The battery of our robot slides in from the rear through a window in the hull. It needs something to stand on.

Take the hull's floor as zero height and the pack's rear face as zero length. The window's sill is 25 mm up. The pack is 230 mm wide, 125 mm long and 90 mm high, and weighs 5.2 kg. Foam pads 3 mm thick when squeezed stand between its front end and two upright heat shields, which are fixed to the front of your part. A steel hoop round the pack, 237 mm wide outside, is welded on top of it. Ribs on the hull's walls leave 258 mm across.

Allow for bumps of three times the weight. Five a year.

I make this an upside-down channel, folded from 2 mm S235 and welded to the steel floor. Its top is 27 mm above the floor, 2 mm higher than the window's sill, so the pack doesn't catch on the sill as it slides.

It is 128 mm long: 125 mm for the pack and 3 mm for the squeezed pads. The front flange therefore stands exactly where the heat shields belong and gives them a flat face to be welded to. At 244 mm wide it leaves 3.5 mm beside the hoop for a weld on each side, and 7 mm to each rib.

Three times the pack's weight is 153 N. Spread over the 128 mm span it bends the top sheet with about 2.4 Nm, or 15 MPa, so 2 mm is enough. It needs two folds and no holes.

The part in build123d (millimetres):

```python
"""Battery tray. Welded on the floor; it lifts the pack to the sill of the window. Top face at z = 0, the pack's rear face at y = -192"""

from build123d import *

HULL_T = 3
HULL_Z0 = 90
GASKET_GAP = 3
BATTERY, BATTERY_REAR, BATTERY_Z, THIN_T = (230, 125, 90), -192, 120, 2  # it slides out through the window
BATTERY_TRAY_W = 244
SHIELD_Y = BATTERY_REAR + BATTERY[1] + GASKET_GAP


def bent_strip(path, t, r, plane):
    """The section of a folded sheet. One face follows path, the metal lies to its left, r is the inner radius."""
    points = [Vector(*p) for p in path]
    ways = [(b - a).normalized() for a, b in zip(points, points[1:])]
    lefts = [Vector(-w.Y, w.X) for w in ways]
    others = [p + (a + b) * (t / (1 + a.dot(b))) for p, a, b in zip(points, lefts[:1] + lefts, lefts + lefts[-1:])]
    with BuildSketch(plane) as strip:
        Polygon(*others[::-1], *points, align=None)
        for k in range(1, len(points) - 1):
            turns_left = ways[k - 1].cross(ways[k]).Z > 0
            for corner, radius in ((points[k], r + t * turns_left), (others[k], r + t * (not turns_left))):
                fillet(strip.vertices().sort_by_distance(corner)[0], radius)
    return strip.sketch


drop = HULL_Z0 + HULL_T - BATTERY_Z
with BuildPart() as tray:
    extrude(bent_strip([(SHIELD_Y, drop), (SHIELD_Y, 0), (BATTERY_REAR, 0), (BATTERY_REAR, drop)], THIN_T, THIN_T, Plane.YZ), BATTERY_TRAY_W / 2, both=True)

result = tray.part
```
